One small servo motor drives a toothed belt in a robot's forearm. This part holds the motor and lets the belt be tightened.

- Datum: the motor's axis, on the forearm's seat; x runs along the forearm.
- Motor, from below: flange 40 mm square and 6 mm thick, pilot 30 mm and 2.5 mm high, four M4 screws of 10 mm on a 46 mm circle, at 45° to x.
- Forearm: a recess 78 by 45 mm with a window of 46 by 44 mm for the motor, and two M4 threads at (±29, −6).
- The pulley's rim starts 14 mm above the seat.
- The belt leaves at 14° to x. It needs 3 mm of travel.
- Belt pull: 54 N at peak torque.
- 120 a year, under a closed cover.

The load is small, so the screws settle this plate. The motor's screws reach 4 mm past its flange. A 4 mm plate with tapped holes uses all of that, and the ends stay flush. Screw heads on top come to 8 mm, well under the pulley's rim.

I cut it by laser from S235, with threads tapped afterwards and zinc against rust. The middle hole is 30.2 mm for the motor's pilot.

The two fixing holes are slots along x, 3 mm between centres. The belt runs only 14° off that line, so 97 % of the travel goes into tension. At 72 by 42 mm the plate keeps 3 mm at each end of the recess, of which sliding uses half, and 1.5 mm at the sides.

The part in CadQuery (millimetres):

```python
"""J5 motor plate."""

import cadquery as cq

CLEAR = {3: 3.4, 4: 4.5, 5: 5.5, 6: 6.6, 8: 9, 10: 11, 12: 13.5, 16: 18}

SERVO_40 = dict(pilot=30, pcd=46, m=4)
TENSION = 3  # travel in the motor plates' slots
J5_PLATE = dict(width=72, height=42, thick=4, corner=10, slots=[(-29, -6), (29, -6)], m=4, motor=SERVO_40)

p = J5_PLATE
motor = p["motor"]
slot_width = CLEAR[p["m"]]

plate = (
    cq.Workplane("XY")
    .box(p["width"], p["height"], p["thick"], centered=(True, True, False))
    .edges("|Z")
    .fillet(p["corner"])
    .faces(">Z")
    .workplane(origin=(0, 0, 0))
    .hole(motor["pilot"] + 0.2)
    .faces(">Z")
    .workplane(origin=(0, 0, 0))
    .polarArray(motor["pcd"] / 2, 45, 360, 4)
    .hole(motor["m"])
    .faces(">Z")
    .workplane(origin=(0, 0, 0))
    .pushPoints(p["slots"])
    .slot2D(TENSION + slot_width, slot_width)
    .cutThruAll()
)

result = plate
```
